This disc joins a driven axle to a toothed wheel rim and a belt pulley on a tracked carrier. Take the axle flange's outer face as z = 0. The flange is 80 mm across with six M6 threads on a 33 mm radius, and a 50 mm journal runs on through the disc. The rim has a 194.2 mm recess from z = 0 to 6, with five M6 threaded steel bushes ending at z = 0 on an 89 mm radius. One bush lines up with one flange thread. The pulley has a 194.2 mm recess too, starting at z = 6.5; its bushes end at z = 8 on the same radius, and the same screws pass through all three. Inside the pulley's 160 mm bore, a hub 80 mm across turns from z = 10 outward. Peak torque is 80 N m. It works outdoors. 120 a year.

The disc has to centre two parts, one on each side, so its edge does both. It is 194 mm across and 8 mm thick there: 6 mm sits in the rim's recess, and the last 2 mm stands out to locate the pulley. Inside 160 mm the web is only 6 mm thick, 4 mm clear of the turning hub.

I turn it from 6061 and bore it 50.04 mm for the journal. The six axle screws are countersunk flush, because the hub turns just outside them. The five outer holes are 6.6 mm. At 80 N m each outer screw carries 80 / 0.089 / 5 = 180 N, so there is metal to spare. Five 34 mm windows on a 62 mm radius lighten the web. They lie between the outer screws, which leaves a broad spoke to each screw.

The model, in CadQuery:

```python
"""Front disc."""

import cadquery as cq

CLEAR = {3: 3.4, 4: 4.5, 5: 5.5, 6: 6.6, 8: 9, 10: 11}  # ISO 273 clearance holes
COUNTERSINK = {4: 9.1, 5: 11.3, 6: 13.6, 8: 18.1}  # for ISO 10642 heads
SEAL = (50, 72, 8)  # DIN 3760 lip seal that runs on the axle's journal; the first size is the journal's diameter

RIM_WEB_BORE = 160
DISC_D = 194
DISC_T = 6
FRONT_DISC_T = 8
RIM_SCREWS = (89, 0, 360, 5)  # radius, start angle, angle, count
AXLE_SCREWS = (33, 0, 360, 6)

FRONT_DISC_WINDOWS = (34, (62, 36, 360, 5))

outer = DISC_D / 2
bore = (SEAL[0] + 0.04) / 2
recess = RIM_WEB_BORE / 2
edge = 0.4

# Half of the turned piece, with its outer corners chamfered
disc = (
    cq.Workplane("XZ")
    .polyline([
        (bore + edge, 0),
        (outer - edge, 0),
        (outer, edge),
        (outer, FRONT_DISC_T - edge),
        (outer - edge, FRONT_DISC_T),
        (recess + edge, FRONT_DISC_T),
        (recess, FRONT_DISC_T - edge),
        (recess, DISC_T),
        (bore + edge, DISC_T),
        (bore, DISC_T - edge),
        (bore, edge),
    ])
    .close()
    .revolve(360, (0, 0, 0), (0, 1, 0))
)

disc = (
    disc
    .copyWorkplane(cq.Workplane("XY", origin=(0, 0, DISC_T)))
    .polarArray(*AXLE_SCREWS)
    .cskHole(CLEAR[6], COUNTERSINK[6], 90)
    .copyWorkplane(cq.Workplane("XY", origin=(0, 0, FRONT_DISC_T)))
    .polarArray(*RIM_SCREWS)
    .hole(CLEAR[6])
    .copyWorkplane(cq.Workplane("XY", origin=(0, 0, FRONT_DISC_T)))
    .polarArray(*FRONT_DISC_WINDOWS[1])
    .hole(FRONT_DISC_WINDOWS[0])
)

result = disc
```
